The elbow reducer of a robot is bolted to a cast aluminium arm from inside a round recess. The screws are tightened harder than the casting can bear under their heads, and this part must protect it.

- Recess: 108 mm across and 27 mm deep, with a flat floor 15 mm thick.
- Screws: eight M10 × 35 at 45° steps on an 84 mm circle, heads 16 mm across, holes in the floor 11 mm.
- Each screw is tightened to 45 kN and needs at least 13 mm of thread in the reducer behind the floor.
- The casting yields at roughly 180 N/mm².
- The joint passes 1,100 N m at peak, in both directions.
- The recess is dry and covered.
- 200 a year.

Without help, each head would press on an area of only 106 mm², which makes 425 N/mm², more than twice what the casting bears. Eight separate washers could do it if they were large and thick, but they are easily left out. One ring under all the heads can't be forgotten in part.

It is 105 mm outside, so it drops into the 108 mm recess, and 54 mm inside. Less the eight 11 mm holes, that leaves 5,600 mm², and the mean pressure on the aluminium falls to 360,000 / 5,600 = 64 N/mm². Near the screws it is higher. If the load spreads at 30° to the screw's axis through 5 mm of ring, the 16 mm under each head grow to 22 mm. Less the hole, that is about 280 mm², which makes 45,000 / 280 = 160 N/mm². The casting bears that too, but with only a tenth in hand.

At 5 mm thick it spreads the load beyond the heads and still leaves 35 − 15 − 5 = 15 mm of thread in the reducer. The heads still press on the ring itself with 425 N/mm², so I take wear plate of 450 HB, which isn't dented. It is flat and laser-cut.

The model, in build123d:

```python
"""Elbow clamp ring."""

import math
from typing import NamedTuple
from build123d import *

CLEAR = {3: 3.4, 4: 4.5, 5: 5.5, 6: 6.6, 8: 9, 10: 11, 12: 13.5, 16: 18}


def circle_of(count, across, at=(0, 0), first=0, step=None):
    """Spots on a bolt circle."""
    return at_angles([first + k * (step or 360 / count) for k in range(count)], across, at)


def at_angles(angles, across, at=(0, 0)):
    return [(at[0] + across / 2 * math.cos(math.radians(a)), at[1] + across / 2 * math.sin(math.radians(a))) for a in angles]


def both(size):
    return -size, size


class Motor(NamedTuple):
    """An AC servo motor: flange on z = 0, shaft up, body and encoder cap below."""
    frame: float
    length: float
    cap: tuple  # width, height, length
    pilot: float
    circle: float
    screw: int
    flange: float
    shaft: float
    shoulder: float
    reach: float
    key: tuple  # width, height, length, depth in the shaft
    end_screw: int


MAIN_MOTOR = Motor(130, 202, (84, 92, 35), 110, 145, 8, 14, 24, 8, 56, (8, 7, 32, 4), 6)
ELBOW_MOTOR = Motor(130, 132, (84, 92, 35), 110, 145, 8, 14, 19, 8, 38, (6, 6, 20, 3.5), 6)


class Reducer(NamedTuple):
    """A cycloidal reducer: its case seats on z = 0, its carrier faces the arm at z = face."""
    across: float
    flange: float
    pilot: float
    spigot: float
    case_circle: float
    case_screw: int
    case_count: int
    carrier: float
    face: float
    arm_circle: float
    arm_screw: int
    arm_count: int
    gear: float
    motor: Motor
    motor_z: float


J2_REDUCER = Reducer(236, 32, 190, 25, 214, 10, 12, 170, 40, 132, 12, 10, 40, MAIN_MOTOR, -57)
J3_REDUCER = Reducer(166, 22, 130, 16, 149, 6, 16, 112, 28, 84, 10, 8, 32, ELBOW_MOTOR, -34)
CLAMP_RING = 5  # hard rings spread the load of the reducers' screws on the aluminium


def corners(points, inset=0):
    """Corners (a, b) or (a, b, radius), moved in by inset, as start, middle, end and signed radius of their arcs."""
    turning = math.copysign(1, sum(p[0] * q[1] - q[0] * p[1] for p, q in zip(points, points[1:] + points[:1])))
    found = []
    for before, here, after in zip(points[-1:] + points[:-1], points, points[1:] + points[:1]):
        come, go = (Vector(here[:2]) - Vector(before[:2])).normalized(), (Vector(after[:2]) - Vector(here[:2])).normalized()
        bend = math.atan2(come.cross(go).Z, come.dot(go))
        left = Vector(-come.Y - go.Y, come.X + go.X).normalized()
        tip = Vector(here[:2]) + left * (turning * inset / math.cos(bend / 2))
        radius = max(here[2] - inset * turning * math.copysign(1, bend), 1 if inset else 0) if len(here) > 2 else 0
        run = radius * math.tan(abs(bend) / 2)
        found.append((tip - come * run, tip + left * math.copysign(radius / math.cos(bend / 2) - radius, bend), tip + go * run, math.copysign(radius, bend)))
    return found


def outline(points, inset=0):
    arcs, edges = corners(points, inset), []
    for (start, middle, end, radius), following in zip(arcs, arcs[1:] + arcs[:1]):
        if radius:
            edges.append(Edge.make_three_point_arc(start, middle, end))
        if (following[0] - end).length > 1e-6:
            edges.append(Edge.make_line(end, following[0]))
    return Face(Wire(edges))


def oblong(firsts, seconds, radius=0):
    (a0, a1), (b0, b1) = sorted(firsts), sorted(seconds)
    return [(a, b, radius) if radius else (a, b) for a, b in ((a0, b0), (a1, b0), (a1, b1), (a0, b1))]


class Blank(NamedTuple):
    """A flat piece: its outline, round holes as (diameter, spots), and windows."""
    thick: float
    points: list
    holes: list = []
    windows: list = []


def disc(d):
    return oblong(both(d / 2), both(d / 2), d / 2)


SHOULDER_CLAMP_RING, ELBOW_CLAMP_RING = (
    Blank(CLAMP_RING, disc(r.arm_circle + 2 * r.arm_screw + 1), [(r.arm_circle - 3 * r.arm_screw, [(0, 0)]), (CLEAR[r.arm_screw], circle_of(r.arm_count, r.arm_circle))])
    for r in (J2_REDUCER, J3_REDUCER))
blank = ELBOW_CLAMP_RING

with BuildPart() as piece:
    with BuildSketch():
        add(outline(blank.points))
        for d, spots in blank.holes:
            with Locations(*spots):
                Circle(d / 2, mode=Mode.SUBTRACT)
        for window in blank.windows:
            add(outline(window), mode=Mode.SUBTRACT)
    extrude(amount=blank.thick)

result = piece.part
```
